Two motors sit in a chamber in a robot's forearm. Its front opening, between two cheeks, is used to drive screws during assembly and must then be closed.

- Opening: 74 wide × 82 high with 24 mm corner radii, in a flat face 86 wide and at least 100 high.
- Four M4 threads, 9 mm deep, at (±30, ±44) from the opening's centre. A 1 mm gasket lies between.
- The wrist swings in front, so nothing may stand more than 20 mm off the face, screw heads included.
- No load but the gasket's pressure. Welding spatter strikes it.
- It must come off with a hex key.
- 400 a year.

A flat lid is enough, since nothing pushes on it. It is 4 mm aluminium, laser cut and tumbled. Metal rather than plastic, because spatter lands here.

The width is 84 mm, which leaves 1 mm to each cheek, and the height is 100 mm. That gives the gasket a 5 mm land at the sides and 9 mm above and below. The four 4.5 mm holes lie beside the opening's rounded corners. There the land is widest, and more than 5 mm of land remains between hole and opening.

With gasket and M4 heads it stands about 9 mm off the face, well clear of the wrist.

The model, in CadQuery:

```python
"""Fork plate."""

import cadquery as cq

CLEAR = {3: 3.4, 4: 4.5, 5: 5.5, 6: 6.6, 8: 9, 10: 11, 16: 18}  # clearance holes


def corners(x, y, at=(0, 0)):
    return [(at[0] + i * x, at[1] + j * y) for i, j in ((1, 1), (-1, 1), (-1, -1), (1, -1))]


w, h, t, r = 84, 100, 4, 4
screws = corners(30, 44)

plate = (
    cq.Workplane("XY")
    .box(w, h, t, centered=(True, True, False))
    .edges("|Z")
    .fillet(r)
    .faces(">Z")
    .workplane(origin=(0, 0, t))
    .pushPoints(screws)
    .hole(CLEAR[4])
)

result = plate
```
